A drive wheel hangs on a trailing arm, and the arm swings on this pin.

- The pin passes a steel clevis, 44.8 mm over its two 3 mm cheeks, with 10 mm H7 holes.
- Between the cheeks sits the arm with two plastic bushes of 10 mm bore. The middle of each bush lies 6.9 mm inboard of the nearer cheek's middle.
- Swing: 6 degrees each way, all day.
- Worst load, at the motor's peak pull on the offset wheel: about 470 N at one cheek.
- It goes in from one side only and must come out again for service.
- It sits 42 mm above floors that are mopped wet.
- Needed: 4,000 a year.

Wet floors and plastic bushes call for a smooth pin that doesn't rust, since rust would wear the bushes. Stainless 303 resists the damp and turns well, so head, shank and groove come from one bar.

The shank is 9.95 mm, which slides into the H7 holes by hand with little play. Bending is 470 N × 6.9 mm = 3.2 N m, or about 34 MPa, so strength isn't the limit.

A head of 14 × 3 mm stops the pin on the side from which it enters. On the other side a DIN 471 circlip holds it, and comes off with pliers. The groove, 9.6 mm across and 1.1 mm wide, starts 45.3 mm from the head. That leaves 0.5 mm beyond the clevis, so the ring always snaps in. It also lies outside the cheeks, away from the bending. Beyond it 3 mm of shank backs the ring, with a 0.8 mm chamfer to find the holes.

CAD program (build123d, mm):

```python
"""Pivot pin."""

from build123d import *

ARM_W = 36
CLEVIS_T = 3
CLEVIS_PLAY = 0.4
PIN_D, PIN_HEAD_D, PIN_HEAD_H, PIN_TIP = 9.95, 14, 3, 3
UP, DOWN = (Align.CENTER, Align.CENTER, Align.MIN), (Align.CENTER, Align.CENTER, Align.MAX)
FLANGED_BUSH_T = 1  # flange thickness
EXTERNAL_CIRCLIP_GROOVE = 9.6  # groove diameter
CLEVIS_W = ARM_W + 2 * (FLANGED_BUSH_T + CLEVIS_PLAY + CLEVIS_T)
PIN_GRIP = CLEVIS_W + 0.5
PIN_L = PIN_GRIP + 1.1 + PIN_TIP

with BuildPart() as pin:
    Cylinder(PIN_HEAD_D / 2, PIN_HEAD_H, align=DOWN)
    Cylinder(PIN_D / 2, PIN_L, align=UP)
    chamfer(pin.edges().group_by(Axis.Z)[-1], 0.8)
    with BuildSketch(Plane.XY.offset(PIN_GRIP)):  # groove to DIN 471
        Circle(PIN_D)
        Circle(EXTERNAL_CIRCLIP_GROOVE / 2, mode=Mode.SUBTRACT)
    extrude(amount=PIN_L - PIN_TIP - PIN_GRIP, mode=Mode.SUBTRACT)

result = pin.part
```
